- Main upright of a knee mill: it carries the turning top with the milling head, and guides the knee that lifts the work. One per machine, 2,500 a year.
- Datum: floor under the top's axis; x forward to the operator, y to his right, z up, mm.
- Top part: rests at z 1215 on a ring 374 across, with a 290 spigot 10 deep. Its clamp (318 x 124 x 28) bears from below at z 1185 and must be brought in there.
- Knee: 55 degree dovetail, 30 high, half width 89 at its root on x 195, from z 250 to 1052.
- Lifting screw's stand: foot 138 across at x 440, z 123. The screw's end, 42 across, drops to z 10.
- Floor anchors: 5/8 inch, at x -134 and 590, y ±254.
- Control cabinet on the right side, z 530 to 900.
- Door below it, 176 x 268: shuts on y 226 and hangs on two 8 mm pins at x -100, y 236.
- Name plate, 128 x 72, on the left side at z 957; cable clamps on the left side at z 428 and on the back at z 610, one M6 screw each.
- Loads: 2 kN sideways at x 704; 7 kN down on the stand.
- Chips, iron dust, way oil.

The side force twists the column with 2 kN x 0.704 m = 1.41 kN m. A closed box about 423 x 404 with 19 mm walls sees only about 0.24 MPa from that, so stiffness and casting set the wall, not strength.

I make column and base one hollow sand casting in GJL-300. 2,500 a year pays for the pattern and core boxes, and iron can be scraped for the ways. The body flares into a wide base that reaches under the screw's stand and the anchors, with three 14 mm ribs beneath its deck. Toward the top it becomes round to meet the turning part.

A 30 mm lip inside the top gives the clamp its seat. The clamp enters through a 132 x 224 opening low in the right side, which passes its 124 x 28 section. A 46 mm hole under the stand lets the screw's end down into the hollow base. The outside is parted on the middle plane and drafted 1:50, and the ways' flat faces carry about 5 mm of stock.

CAD program (build123d, mm):

```python
"""Column."""

from math import acos, radians, sin, tan
from build123d import *

X, Y, Z, ORIGIN = Vector(1, 0, 0), Vector(0, 1, 0), Vector(0, 0, 1), (0, 0, 0)
ADD, CUT, KEEP = Mode.ADD, Mode.SUBTRACT, Mode.INTERSECT
BOTH, ALL = (-1, 1), (-1500, 1500)


def corners(u, v, about=(0, 0)):
    return [(about[0] + i * u, about[1] + j * v) for i in BOTH for j in BOTH]


CLEAR = {3: 3.4, 4: 4.5, 5: 5.5, 6: 6.6, 8: 9, 10: 11, 12: 13, 16: 17.5}
DRAFT = 0.02
STOCK = 5
CREASE = sin(radians(10))  # a flatter corner needs no fillet
EDGE_BREAK, CAST_BREAK = 0.5, 1.5  # where a hand meets a cut edge: a milled chamfer, or a bevel that is cast on
DRILL_POINT = 118
WAY_H = 30
WAY_ANGLE = 55
WAY_RELIEF = (3, 1.5)
WAY_SLOPE = 1 / tan(radians(WAY_ANGLE))
COLUMN_WAY = 89
BASE_REAR, BASE_FRONT, BASE_HALF, BASE_H, BASE_R, BASE_WALL = -269, 652, 305, 121, 80, 16
BASE_BOW, BASE_TAPER, BASE_RIB = 16, 0.06, 14
ANCHOR_BOSS = 26
ANCHORS = corners(362, 254, (228, 0))  # 5/8 inch bolts on 28 1/2 x 20 inches
COLUMN_H, COLUMN_WALL, COLUMN_FACE, COLUMN_FACE_HALF, COLUMN_WAY_Z = 1215, 19, 195, 145, (250, 1052)
COLUMN_ROWS = [(100, 252, 222, 284, 112, 95), (150, 251, 200, 245, 104, 95), (230, 249, 191, 221, 100, 95), (400, 243, 191, 209, 102, 95), (600, 232, 191, 202, 106, 95),
               (800, 218, 191, 195, 116, 98), (960, 205, 191, 192, 138, 114), (1085, 195, 191, 191, 172, 166), (1170, 191, 191, 191, 189, 189)]
NAME_PLATE_AT, NAME_PLATE_SIZE, NAME_PLATE_RIVETS = (32, -194, 957), (128, 72, 1), corners(58, 30)
TURRET_D, TURRET_SPIGOT, COLUMN_LIP = 381, 290, 30
DOOR_X = (-86, 90)
DOOR_Z = (236, 504)
DOOR_Y = 226
DOOR_PIN = (-100, 236)
DOOR_LUGS = (268, 432)
DOOR_LUG_H = 20
DOOR_LATCH = (48, 370)
ELEVATE_X = 440
PEDESTAL_FOOT = 123
PEDESTAL_SCREWS = [(0, -54), (0, 54)]
CABINET_AT = (-5, 215, 715)
CABINET_SCREWS = corners(70, 150, (-35, 0))
CLAMP_SPOTS = [((86, -212, 428), -Y, Vector(-1, 0, 0.25)), ((-235, 0, 610), -X, Y)]  # on the column: place, outward, along


def plane(origin=ORIGIN, way=Z, across=None):
    """A plane that looks along way; its x lies along across, or else along x (along y if way is x)."""
    if across is None:
        across = Y if abs(way.X) > 0.99 else X - way * way.X
    return Plane(origin, across, way)


def at(origin=ORIGIN, way=Z, across=None):
    return plane(origin, way, across).location


def outline(points):
    """A sketch through corners (u, v) or (u, v, radius)."""
    spots, turns = [Vector(p[0], p[1]) for p in points], []
    for k, p in enumerate(points):
        here = spots[k]
        if len(p) < 3 or not p[2]:
            turns.append([here])
            continue
        back, on = (spots[k - 1] - here).normalized(), (spots[(k + 1) % len(spots)] - here).normalized()
        half = acos(back.dot(on)) / 2
        turns.append([here + back * (p[2] / tan(half)), here + (back + on).normalized() * (p[2] / sin(half) - p[2]), here + on * (p[2] / tan(half))])
    edges = []
    for turn, following in zip(turns, turns[1:] + turns[:1]):
        if len(turn) == 3:
            edges.append(Edge.make_three_point_arc(*turn))
        if (turn[-1] - following[0]).length > 1e-6:
            edges.append(Edge.make_line(turn[-1], following[0]))
    return Face(Wire(edges))


def oblong(us, vs, r=0):
    return [(us[0], vs[0], r), (us[1], vs[0], r), (us[1], vs[1], r), (us[0], vs[1], r)]


def span(half, middle=0):
    return middle - half, middle + half


def mirrored(points, flip=0):
    """Half an outline and its mirror image, in u (flip 0) or in v (flip 1)."""
    return points + [tuple(-c if k == flip else c for k, c in enumerate(p)) for p in reversed(points)]


def across(axis, sketch, level):
    """The sketch set square to an axis; u and v are y, z across X; x, z across Y; x, y across Z."""
    face = outline(sketch) if isinstance(sketch, list) else sketch
    return Pos(axis * level) * ((Plane.YZ if axis == X else Plane.XZ if axis == Y else Plane.XY) * face)


def prism(axis, sketch, ends, mode=ADD):
    extrude(across(axis, sketch, min(ends)), abs(ends[1] - ends[0]), dir=axis, mode=mode)


def blend(axis, rows, mode=ADD, ruled=False):
    """A loft through (level, sketch) rows."""
    add(Solid.make_loft([across(axis, sketch, level).outer_wire() for level, sketch in rows], ruled), mode=mode)


def inset(points, by):
    """The corners (u, v) or (u, v, radius) of an outline drawn in on all sides."""
    spots, out = [Vector(p[0], p[1]) for p in points], []
    hand = 1 if sum(a.cross(b).Z for a, b in zip(spots, spots[1:] + spots[:1])) > 0 else -1
    for k, p in enumerate(points):
        a, b = (spots[k] - spots[k - 1]).normalized(), (spots[(k + 1) % len(spots)] - spots[k]).normalized()
        moved = spots[k] + Z.cross(a + b) * (hand * by / (1 + a.dot(b)))
        out.append((moved.X, moved.Y, max(p[2] - (by if hand * a.cross(b).Z > 0 else -by), 0.5) if len(p) > 2 and p[2] else 0))
    return out


def drafted(axis, points, parting, *ends, slope=DRAFT, mode=ADD):
    """Extrudes an outline from the parting to each end, narrowing by the draft."""
    blend(axis, [(level, inset(points, abs(level - parting) * slope)) for level in sorted((parting, *ends))], mode, True)


def ridged(half, vs, r=0):
    """An oblong with the draft of a parting on u = 0."""
    (low, high), lean = vs, half * DRAFT
    return [(0, low), (half, low + lean, r), (half, high - lean, r), (0, high), (-half, high - lean, r), (-half, low + lean, r)]


def sharp_edges(sense, box):
    """The part's outside (1) or inside (-1) corners whose middles lie within xs, ys and zs."""
    sides = {}
    for face in faces():
        for edge in face.edges():
            if edge.length > 0.01 and all(low <= c <= high for c, (low, high) in zip(edge @ 0.5, box)):
                sides.setdefault(edge, []).append(face.normal_at(edge @ 0.5))
    return [edge for edge, normals in sides.items() if sense * normals[0].cross(normals[-1]).dot(edge % 0.5) > CREASE]


def cove(r, xs=ALL, ys=ALL, zs=ALL):
    """Fillets inside corners."""
    fillet(sharp_edges(-1, (xs, ys, zs)), r)


def ease(r, xs=ALL, ys=ALL, zs=ALL):
    """Rounds outside corners."""
    fillet(sharp_edges(1, (xs, ys, zs)), r)


def pad(places, way, d, length, slope=2 * DRAFT, mode=ADD):
    """A cast boss, from its tip to its root."""
    for place in places if isinstance(places, list) else [places]:
        turned([(0, 0), (d / 2, 0), (d / 2 + length * slope, length), (0, length)], place, way, mode)


def block(xs, ys, zs, r=0, axis=Z, mode=ADD):
    """A box whose edges along the axis have the radius r."""
    us, vs, ends = (ys, zs, xs) if axis == X else (xs, zs, ys) if axis == Y else (xs, ys, zs)
    prism(axis, oblong(us, vs, r), ends, mode)


def boss(places, way, d, length, mode=ADD):
    with Locations(*[at(p, way) for p in (places if isinstance(places, list) else [places])]):
        Cylinder(d / 2, length, align=(Align.CENTER, Align.CENTER, Align.MIN), mode=mode)


def machined(cuts):
    """Cuts a casting's table of features: faces (outward, xs, ys, zs), pockets (outward, outline, top and floor), sections (axis, outline, ends) and holes (places, way, d, depth)."""
    waste = []

    def cut(feature, *sizes):
        with BuildPart(mode=Mode.PRIVATE) as chips:
            feature(*sizes)
        waste.append(chips.part)

    for _, *box in cuts.get("faces", ()):
        cut(block, *box)
    for way, points, ends in cuts.get("pockets", []) + cuts.get("sections", []):
        cut(prism, Vector(*map(abs, way)), points, ends)
    for places, way, d, depth in cuts.get("drilled", ()):
        for place in places if isinstance(places, list) else [places]:
            cut(turned, [(0, 0), (d / 2, 0), (d / 2, depth), (0, depth + d / 2 / tan(radians(DRILL_POINT / 2)))], place, way)
    for kind in ("bored", "reamed", "tapped"):
        for hole in cuts.get(kind, ()):
            cut(boss, *hole[:4])
    add(waste, mode=CUT)


def edge_breaks(axis, ends, edges, over=4):
    """A table's rows for chamfers along an axis; an edge is its place (u, v) and the signs of the way that it points."""
    reach = EDGE_BREAK + over
    return [(axis, [(u - i * reach, v + j * over), (u + i * over, v - j * reach), (u + i * over, v + j * over)], ends) for u, v, i, j in edges]


def on(axis, level, spots, about=(0, 0)):
    """A pattern of (u, v) as points on the plane across an axis."""
    flat = [(u + about[0], v + about[1]) for u, v in spots]
    return [(level, u, v) if axis == X else (u, level, v) if axis == Y else (u, v, level) for u, v in flat]


def turned(profile, origin=ORIGIN, way=Z, mode=ADD):
    """Revolves corners (r, z) or (r, z, radius)."""
    revolve(at(origin, way) * (Plane.XZ * outline(profile)), Axis(origin, way), mode=mode)


def way_half(root, height):
    return root + height * WAY_SLOPE


def male_way(root, side, reach):
    """What is cut away at one side of a dovetail, as (across, height): flat, relief, flank, land and chamfer."""
    tip, high, deep = way_half(root, WAY_H - 2), *WAY_RELIEF
    relief = [(root + 4, 0), (root + 4, -deep), (root - 1, -deep), (root - 1, high), (way_half(root, high), high)]
    land = [(tip, WAY_H - 2), (tip, WAY_H - EDGE_BREAK), (tip - EDGE_BREAK - 10, WAY_H + 10)]
    return [(side * u, v) for u, v in [(reach, 0), *relief, *land, (reach, WAY_H + 10)]]


def male_ways(place, root, reach, ends):
    """Cuts both sides of a dovetail along the place's z, high along its y."""
    add([place * Solid.extrude(across(Z, male_way(root, s, reach), ends[0]), Z * (ends[1] - ends[0])) for s in BOTH], mode=CUT)


COLUMN_WAYS = plane((COLUMN_FACE, 0, 0), Z, -Y), COLUMN_WAY, COLUMN_FACE_HALF + 15, (COLUMN_WAY_Z[0] - 26, COLUMN_WAY_Z[1] + 26)


def column_section(rear, front, half, rear_r, front_r, wall=0):
    lean = half * DRAFT
    side = [(front - lean, half, front_r - lean), (lean - rear, half, rear_r - lean)]
    return inset([(front, 0), *side, (-rear, 0), *((x, -y, r) for x, y, r in reversed(side))], wall)


def base_section(z, wall=0):
    side = [(BASE_FRONT - BASE_HALF / 3 * DRAFT, BASE_HALF / 3, 3000), (BASE_FRONT - BASE_BOW, BASE_HALF + 3, BASE_R), (BASE_REAR + BASE_HALF * DRAFT, BASE_HALF + 3, BASE_R)]
    return inset([(BASE_FRONT, 0), *side, (BASE_REAR, 0), *((x, -y, r) for x, y, r in reversed(side))], wall + z * BASE_TAPER)


def column_form():
    """The outside as cast, parted on y = 0."""
    face, tip, bar = COLUMN_FACE + STOCK, COLUMN_FACE + WAY_H + STOCK + 1, way_half(COLUMN_WAY, WAY_H) + 3
    rim = TURRET_D / 2 - CAST_BREAK
    with BuildPart() as p:
        blend(Z, [(z, column_section(*row)) for z, *row in COLUMN_ROWS])
        # Base
        prism(X, ridged(2 * BASE_HALF, (-STOCK - 4, BASE_H)), ALL)
        cove(40)
        blend(Z, [(z, base_section(min(z, 2 * BASE_H))) for z in (-20, 2 * BASE_H, COLUMN_H)], KEEP, True)
        ease(15, zs=span(40, BASE_H))
        # Block and bar for the knee's ways
        prism(X, ridged(COLUMN_FACE_HALF, COLUMN_WAY_Z, 8), (60, tip + 10))
        cove(25, zs=COLUMN_WAYS[3])
        flank = [(tip - bar * DRAFT, bar, 3), (face, bar, 5), (face - 1, bar + 50), (tip + 20, bar + 50)]
        prism(Z, [(tip, 0), *mirrored(flank, 1)], COLUMN_WAYS[3], CUT)
        # Neck
        prism(Z, column_section(*COLUMN_ROWS[-1][1:]), (COLUMN_ROWS[-1][0], COLUMN_H + 10))
        prism(X, [(0, COLUMN_H + 8), *mirrored([(200, COLUMN_H + 8 - 200 * DRAFT), (200, COLUMN_H + 20)])], ALL, CUT)
        turned([(rim, 10), (rim, 0.5), (rim + 8, -7.5), (rim + 8, 10)], (0, 0, COLUMN_H), mode=CUT)
        # Pads of the cabinet, door frame and hinge lugs
        pad([Vector(s) + Y * 3 for s in CABINET_PADS], -Y, 36, 40)
        drafted(Y, inset(oblong(DOOR_X, DOOR_Z, 24), -1), 170, DOOR_Y + 4)
        cove(5, ys=(170, DOOR_Y), zs=(DOOR_Z[0] - 10, COLUMN_H))
        for z in DOOR_LUGS:
            drafted(Y, oblong((DOOR_PIN[0] - 11, DOOR_X[0] - 3), (z - 1, z + DOOR_LUG_H + 4), 4), 180, DOOR_PIN[1] + 10)
        # Seats of the pedestal, the name plate and the cable clamps
        turned([(0, 6), (68, 4), (80, -6), (0, -6)], (ELEVATE_X, 0, PEDESTAL_FOOT))
        (x, y, z), (length, height, _) = NAME_PLATE_AT, NAME_PLATE_SIZE
        drafted(Y, inset(oblong(span(length / 2, x), span(height / 2, z), 4), -12), y + 12, y - 3, slope=1)
        for spot, out, _ in CLAMP_SPOTS:
            turned([(0, 4), (22, 3), (44, -16), (0, -16)], spot, out)
    return p.part


def column_core():
    """The hollow of column and base, with the openings at the top and for the door."""
    roof, neck = BASE_H - BASE_WALL - 4, COLUMN_ROWS[-1]
    with BuildPart() as base:
        blend(Z, [(z, base_section(z, BASE_WALL + 3)) for z in (-20, roof)], ruled=True)
        for x in (COLUMN_FACE + 25, ELEVATE_X - 86, ELEVATE_X + 86):
            block(span(BASE_RIB / 2, x), ALL, (20, BASE_H), 6, Y, CUT)
        pad((ELEVATE_X, 0, PEDESTAL_FOOT - 38), Z, 130, 30, mode=CUT)
        ease(5, zs=(0, BASE_H))
    with BuildPart() as p:
        blend(Z, [(z, column_section(*row, COLUMN_WALL)) for z, *row in COLUMN_ROWS])
        prism(Z, column_section(*neck[1:], COLUMN_WALL), (neck[0], COLUMN_H - COLUMN_LIP))
        ease(8, zs=(neck[0] + 1, COLUMN_H))
        add(base.part)
        # The wall stays even where the back meets the base, and behind the name plate's seat
        blend(Z, [(z, column_section(rear, 0, half, 70, 60, COLUMN_WALL)) for z, rear, half in ((roof - 1, 262, 262), (roof + 50, 249, 212))], ruled=True)
        (x, y, z), (length, height, _) = NAME_PLATE_AT, NAME_PLATE_SIZE
        drafted(Y, inset(oblong(span(length / 2, x), span(height / 2, z), 4), -14), y + COLUMN_WALL + 12, y + COLUMN_WALL - 3, slope=1)
        for x, y in ANCHORS:
            turned([(0, 0), (20, 0, 5), (30, 10, 10), (30, 130), (0, 130)], (x, y, BASE_H - ANCHOR_BOSS), Z, CUT)
        # The wall behind the ways is hollowed to freeze with the rest
        with BuildPart():
            drafted(X, oblong(span(COLUMN_WAY - 3), (COLUMN_WAY_Z[0] + 8, COLUMN_WAY_Z[1] - 8), 40), COLUMN_FACE - 45, COLUMN_FACE + 9, slope=0.25)
            ease(8, xs=span(1, COLUMN_FACE + 9))
        boss((0, 0, COLUMN_H + 20), -Z, TURRET_SPIGOT - 2 * STOCK, COLUMN_LIP + 22)
        prism(Y, [(*c[:2], 20) for c in inset(oblong(DOOR_X, DOOR_Z), 22)], (150, DOOR_Y + 10))
        with BuildPart():
            block((DOOR_LATCH[0], DOOR_X[1] - 6), (150, DOOR_Y - 7), span(42, DOOR_LATCH[1]))
            ease(3)
    return p.part


CABINET_PADS, RIVET_MOUTHS = on(Y, CABINET_AT[1], CABINET_SCREWS, CABINET_AT[::2]), on(Y, NAME_PLATE_AT[1], NAME_PLATE_RIVETS, NAME_PLATE_AT[::2])
COLUMN_CUTS = {
    "faces": [(-Z, ALL, ALL, (-50, 0)), (Z, ALL, ALL, (COLUMN_H, COLUMN_H + 50)), (X, (COLUMN_FACE + WAY_H, 300), ALL, (COLUMN_WAY_Z[0] - 10, COLUMN_H)),
              (Y, (DOOR_X[0] - 3, DOOR_X[1] + 10), (DOOR_Y, 300), (DOOR_Z[0] - 10, DOOR_Z[1] + 10)), (-Y, span(80, NAME_PLATE_AT[0]), (-300, NAME_PLATE_AT[1]), span(50, NAME_PLATE_AT[2]))],
    "sections": [(Z, mirrored([(COLUMN_FACE + WAY_H - 5, 54), (COLUMN_FACE + WAY_H + 5, 62)], 1), COLUMN_WAYS[3]),
                 *edge_breaks(Z, COLUMN_WAYS[3], [(COLUMN_FACE, s * COLUMN_FACE_HALF, 1, s) for s in BOTH])],
    "pockets": [(Y, oblong(span(22, DOOR_PIN[0]), (z + DOOR_LUG_H, z + 50), 8), (260, DOOR_Y - 4)) for z in DOOR_LUGS],
    "drilled": [(on(Z, BASE_H - 7, ANCHORS), -Z, CLEAR[16], 43), (RIVET_MOUTHS, Y, 3, 9)],
    "bored": [((0, 0, COLUMN_H), -Z, TURRET_SPIGOT, COLUMN_LIP + 1), ((ELEVATE_X, 0, PEDESTAL_FOOT + 10), -Z, 146, 10), ((ELEVATE_X, 0, PEDESTAL_FOOT), -Z, 46, 45),
              (on(Z, BASE_H + 60, ANCHORS), -Z, 36, 67), ([Vector(s) + Y * 5 for s in CABINET_PADS], -Y, 40, 5), *((Vector(spot) + out * 5, -out, 64, 5) for spot, out, _ in CLAMP_SPOTS)],
    "reamed": [([(*DOOR_PIN, z + DOOR_LUG_H) for z in DOOR_LUGS], -Z, 8, DOOR_LUG_H + 3)],
    "tapped": [(on(Z, PEDESTAL_FOOT, PEDESTAL_SCREWS, (ELEVATE_X, 0)), -Z, 10, 28), (CABINET_PADS, -Y, 8, 20), *((spot, -out, 6, 17) for spot, out, _ in CLAMP_SPOTS)],
}

with BuildPart() as p:
    add(column_form())
    male_ways(*COLUMN_WAYS)
    machined(COLUMN_CUTS)
    add(column_core(), mode=CUT)

result = p.part
```
